- Closes the underside of a mobile robot between its two drive units, ties them together, and carries batteries and sensor boards.
- Datum: the robot's centre, heights from the floor.
- The units' walls stand 67 mm each side of the centre plane. Their floors have ledges that reach in to 55 mm, top at height 25. M4 screws come up through the ledges at x = ±110, 60.5 mm out.
- The ledges' ends rise at 60° from x = ±181, with an inside radius of 8 mm. The end plates are at x = ±210, their lower edges at height 66.
- Two batteries, together 151 x 130 mm and 43 N, lie in the middle.
- Four units of 50 x 60 mm, with M3 holes on 42 x 52 mm, stand 8 mm clear of the tray, centred at x = ±152, 33 mm each side.
- Dusty floors, occasional knocks of 3 g.
- 4 a year.

The tray spans only 110 mm between the ledges. With the batteries' 43 N spread over it, the moment is 43 × 110 / 8 = 590 N mm. A 2 mm sheet has 100 mm³ over the batteries' length of 151 mm, so the stress is 6 N/mm², and 18 in a 3 g knock. Thicker sheet would only add weight.

I cut it from 5052, which folds without cracking. It is 133 mm wide, 0.5 mm clear of each wall. Both ends fold up by 60° with an outside radius of 8 mm, so they nest in the ledges' own bends. They rise to the end plates' lower edges and close the belly there. The slope also helps the robot ride over a low edge.

Four M4 clinch nuts take the screws from below, so nobody has to hold a nut inside the robot. The ledges' screws put them only 6 mm from the tray's long edges, 1 mm less than such a nut needs in a free edge, which would bulge into the 0.5 mm gap at the wall. So I have each edge held against a steel bar on the press while its two nuts are pressed in. Sixteen clinched M3 standoffs carry the sensor units. All of them can be fitted, with the boards, before the tray goes in.

CAD program (build123d, mm):

```python
"""Belly tray. Its underside is at z = 0, which is 25 mm above the floor."""

import math
from collections import namedtuple
from build123d import *

INNER_OUT = 67
WALL_FOOT_X = 186
WALL_SLOPE = 60
FLOOR_R = 8
FLOOR_LEG = 42.5
TRAY_SCREW_X = 110
TRAY_SCREW_OUT = 60.5
SHEET = 2
SENSOR_BOARD_HOLES = (42, 52)
SENSOR_BOARDS_AT, INCLINOMETER_AT = [(-152, -33), (-152, 33), (152, -33)], (152, 33)
DOWN = (0, 0, -1)
RISE = (Align.CENTER, Align.CENTER, Align.MIN)
THREAD_PITCH = {2.5: 0.45, 3: 0.5, 4: 0.7, 5: 0.8, 6: 1}
CLEARANCE = {2.5: 2.9, 3: 3.4, 4: 4.5, 5: 5.5, 6: 6.6}
CLINCH_HOLE = {3: 4.2, 4: 5.4}
SUNK_HEAD = 2.24  # ISO 10642
Bore = namedtuple("Bore", "kind size at way depth")  # kind: plain or reamed (size is the diameter), clear, sunk, tap (through) or blind (tapped)


def bores(kind, size, points, z, depth=None, way=DOWN):
    """Holes that start at height z of a plate; without a depth they run down to its underside."""
    return [Bore(kind, size, Vector(x, y, z), Vector(way), depth or z) for x, y in points]


def bore_diameter(hole):
    return CLEARANCE[hole.size] if hole.kind in ("clear", "sunk") else hole.size


def tap_drill_depth(hole):
    return hole.depth + 3 * THREAD_PITCH[hole.size]


def drill(holes):
    """Cuts the holes into the part that is being built."""
    for shape in dict.fromkeys((h.kind, h.size, h.depth) for h in holes):
        alike = [h for h in holes if (h.kind, h.size, h.depth) == shape]
        hole = alike[0]
        with Locations(*[Plane(h.at, z_dir=h.way) for h in alike]):
            Cylinder(bore_diameter(hole) / 2, hole.depth, align=RISE, mode=Mode.SUBTRACT)
            if hole.kind == "sunk":
                head = SUNK_HEAD * hole.size / 2
                Cone(head, 1, head - 1, align=RISE, mode=Mode.SUBTRACT)
            if hole.kind == "blind":
                Cylinder((hole.size - THREAD_PITCH[hole.size]) / 2, tap_drill_depth(hole), align=RISE, mode=Mode.SUBTRACT)


def flange(a, b, leg, angle=90, t=SHEET, radius=None, wings=0):
    """Folds a flange along the edge from a to b of a sheet that lies on z = 0, left of that edge. A positive angle folds up."""
    radius, turn, sign = radius or t, math.radians(abs(angle)), math.copysign(1, angle)
    along = (Vector(b) - Vector(a)).normalized()
    plane = Plane(Vector(*b, t / 2), x_dir=(along.Y, -along.X, 0), z_dir=-along)
    length = (Vector(b) - Vector(a)).length

    def point(r, swept, run=0):
        return r * math.sin(swept) + run * math.cos(swept), sign * (radius + t / 2 - r * math.cos(swept) + run * math.sin(swept))

    with BuildSketch(plane) as knee:
        with BuildLine():
            for r in (radius, radius + t):
                ThreePointArc(point(r, 0), point(r, turn / 2), point(r, turn))
            for swept in (0, turn):
                Line(point(radius, swept), point(radius + t, swept))
        make_face()
    extrude(knee.sketch, amount=length, dir=-along)
    with BuildSketch(plane.offset(-wings)) as straight:
        Polygon(point(radius, turn), point(radius + t, turn), point(radius + t, turn, leg), point(radius, turn, leg), align=None)
    extrude(straight.sketch, amount=length + 2 * wings, dir=-along)


def corners(size, centre=(0, 0)):
    return [(centre[0] + i * size[0] / 2, centre[1] + j * size[1] / 2) for i in (-1, 1) for j in (-1, 1)]


def both_x(points):
    return [(s * x, y) for x, y in points for s in (-1, 1)]


def both_y(points):
    return [(x, s * y) for x, y in points for s in (-1, 1)]


FLOOR_X = WALL_FOOT_X - FLOOR_R * math.tan(math.radians(WALL_SLOPE / 2))
TRAY_SCREWS = both_x([(TRAY_SCREW_X, -TRAY_SCREW_OUT)])
TRAY_OUT = INNER_OUT - 0.5
TRAY_NUTS = both_y(TRAY_SCREWS)  # 6 mm from the long edges: hold the edge against a bar while they are pressed in
TRAY_STANDOFFS = [p for at in SENSOR_BOARDS_AT + [INCLINOMETER_AT] for p in corners(SENSOR_BOARD_HOLES, at)]
BELLY_TRAY_HOLES = bores("plain", CLINCH_HOLE[4], TRAY_NUTS, SHEET) + bores("plain", CLINCH_HOLE[3], TRAY_STANDOFFS, SHEET)

end = FLOOR_X - 0.3
with BuildPart() as tray:
    Box(2 * end, 2 * TRAY_OUT, SHEET, align=RISE)
    for s in (-1, 1):
        flange((s * end, -s * TRAY_OUT), (s * end, s * TRAY_OUT), FLOOR_LEG, WALL_SLOPE, radius=FLOOR_R - SHEET)
    drill(BELLY_TRAY_HOLES)

result = tray.part
```
